Pressing a syringe barrel down into its V seat is this part's job, for barrels of 6 to 33 mm whose tops lie 32.3 to 61 mm above the mounting face. It slides on an upright 8 mm post; from the post's axis, the barrels' axis runs 22.5 mm in front, a flat guide face stands 13.2 mm to one side, and the seat block's top lies under the post at 31 mm. A nut on the post pushes down with up to 115 N, but its underside can only work between 53 and 72 mm above the mounting face, and a light spring lifts from below. It is wiped with ethanol, and 1,500 are needed each year.

Barrel tops vary by 29 mm, but the nut moves only 19 mm. A plain bar can't serve both ends, so I make an L that works either way up: a jaw 6 mm thick on a leg that brings the height at the post to 22 mm.

With the leg down, the jaw holds a 33 mm barrel with the nut at 67 mm, and comes down to 20 mm barrels before the leg meets the seat block. Turned over, its flat face presses on smaller ones; at 6 mm the nut stands at 54.3 mm.

The jaw reaches 24.5 mm forward, 2 mm past the barrel's middle. The leg's front clears the largest barrel by 0.5 mm. Bending where jaw meets leg is 115 x 17 / 156 = 12.5 MPa, low for 6061.

At 26 mm wide it runs 0.2 mm from the guide face, which keeps it square. The 8.1 mm hole guides it on 19.5 mm of plain shank. It is milled, tumbled and anodised black.

CAD program (build123d, mm):

```python
"""Clamp. The origin lies on the post, in the top face. Turned over, that face comes down on small barrels."""

from build123d import *

BREAK = 0.6
POST_HOLE = 8.1
CLAMP_L, CLAMP_Y, CLAMP_T, LEG_Y, LEG_H = 26, (-24.5, 7), 6, -5.5, 16  # the jaw reaches over the barrel's middle
MID = Align.CENTER
MAX = Align.MAX


def span(x0, x1, y0, y1, radius=0, mode=Mode.ADD):
    """A rectangle between two corners, in the open sketch."""
    with Locations(((x0 + x1) / 2, (y0 + y1) / 2)):
        size = abs(x1 - x0), abs(y1 - y0)
        RectangleRounded(*size, radius, mode=mode) if radius else Rectangle(*size, mode=mode)


def clamp_outline():
    with BuildSketch() as outline:
        span(-CLAMP_L / 2, CLAMP_L / 2, *CLAMP_Y, 2.5)
    return outline.sketch


with BuildPart() as clamp:
    with BuildSketch():
        add(clamp_outline())
    extrude(amount=-CLAMP_T - LEG_H)
    chamfer(clamp.edges().group_by(Axis.Z)[-1], BREAK)
    with Locations((0, LEG_Y, -CLAMP_T)):
        Box(2 * CLAMP_L, CLAMP_L, LEG_H, align=(MID, MAX, MAX), mode=Mode.SUBTRACT)
    Hole(POST_HOLE / 2)

result = clamp.part
```
